Corner posts hold the cover panels of a test machine, and each needs a foot to fix it to the steel base. The post is an aluminium extrusion. Take the centre of its rounded corner as datum, with x and y pointing outward.

Seen from above, it is a hollow quarter round of 40 mm radius. Two fins, 8 mm thick, run back from it for 42 mm, with their outer faces at x = 38.5 and y = 38.5 mm. The foot is welded under all of this and must not show outside it.

The base has two M8 threads, at (8, −24) and (−24, 8). Their socket heads are 13 mm wide and are tightened from above, with the post in place.

Each post carries about 13 kg of panels, shaken at up to 7 m/s². Post and foot are surface-treated together. 48 a year.

Since post and foot are welded and then anodised as one, the foot is aluminium too: 5052-H32 plate, 6.35 mm thick, laser-cut.

Its outer edge follows the post's 40 mm quarter round and the fins' outer faces, so nothing projects beyond them. Inward it fills the corner between the fins, because only there can a key reach the screws from above. The nearest fin is 22 mm from a screw's centre, which leaves 16 mm beside the head.

The inner corner is cut off at 45 degrees, between the ends of the two fins. At least 12 mm of plate remains between that edge and the 9 mm screw holes.

A plain foot would close the lower end of the hollow post, which would then lift about half a litre of acid out of the anodising bath. So the foot has a 12 mm drain hole at (18, 18), which opens into the hollow, at least 3.5 mm clear of the post's 5 mm walls.

The part in build123d (millimetres):

```python
"""Post foot."""

from dataclasses import dataclass
from build123d import *

HIGH = (Align.CENTER, Align.CENTER, Align.MAX)
DOWN = (0, 0, -1)
CLEARANCE = {5: 5.5, 6: 6.6, 8: 9, 10: 11, 12: 13.5, 16: 18, 20: 22, 24: 25}
DRILL_POINT = 0.3  # height of a 118 degree point, in diameters
REAMER_STOP = 0.6  # short of a flat floor


@dataclass(frozen=True)
class Holes:
    """A pattern of like holes: their mouths, the way in, the drill and its depth to the shoulder."""
    at: list
    way: tuple
    d: float
    depth: float
    through: bool = False
    flat: bool = False
    thread: float = 0
    pitch: float = 0
    tap_depth: float = 0
    sink: float = 0
    ream: float = 0


def clear(at, way, screw, depth, sink=0):
    return Holes(at, way, CLEARANCE[screw], depth, through=True, sink=sink)


COVER_T = 1.52
COVER_POST_R = 40
COVER_FIN = 42
POST_FOOT_T, POST_FOOT_CLIP, POST_SCREW_AT = 6.35, 44, ((8, -24), (-24, 8))  # the feet by which the posts are screwed to the slab
FIN_FACE = COVER_POST_R - COVER_T
POST_FOOT_SCREWS = clear([(x, y, POST_FOOT_T) for x, y in POST_SCREW_AT], DOWN, 8, POST_FOOT_T)
POST_FOOT_DRAIN = Holes([(18, 18, POST_FOOT_T)], DOWN, 12, POST_FOOT_T, through=True)  # lets the anodising bath out of the hollow post


def drill(*patterns):
    """Cuts hole patterns into the part that is being built."""
    for holes in patterns:
        with Locations(*[Plane(mouth, z_dir=-Vector(holes.way)) for mouth in holes.at]):
            Cylinder(holes.d / 2, holes.depth, align=HIGH, mode=Mode.SUBTRACT)
            if holes.ream:
                Cylinder(holes.ream / 2, holes.depth - REAMER_STOP * holes.flat, align=HIGH, mode=Mode.SUBTRACT)
            if holes.thread:
                Cylinder(holes.thread / 2, holes.tap_depth, align=HIGH, mode=Mode.SUBTRACT)
            if holes.sink:
                Cone(0, holes.sink / 2, holes.sink / 2, align=HIGH, mode=Mode.SUBTRACT)
            if not (holes.through or holes.flat):
                with Locations((0, 0, -holes.depth)):
                    Cone(0, holes.d / 2, DRILL_POINT * holes.d, align=HIGH, mode=Mode.SUBTRACT)


with BuildPart() as foot:
    with BuildSketch():
        Circle(COVER_POST_R)
        Rectangle(COVER_POST_R, COVER_POST_R, align=Align.MIN, mode=Mode.INTERSECT)
        Polygon((FIN_FACE, -COVER_FIN), (FIN_FACE, 0), (0, FIN_FACE), (-COVER_FIN, FIN_FACE), (-COVER_FIN, POST_FOOT_CLIP - COVER_FIN),
                (POST_FOOT_CLIP - COVER_FIN, -COVER_FIN), align=None)
    extrude(amount=POST_FOOT_T)
    drill(POST_FOOT_SCREWS, POST_FOOT_DRAIN)

result = foot.part
```
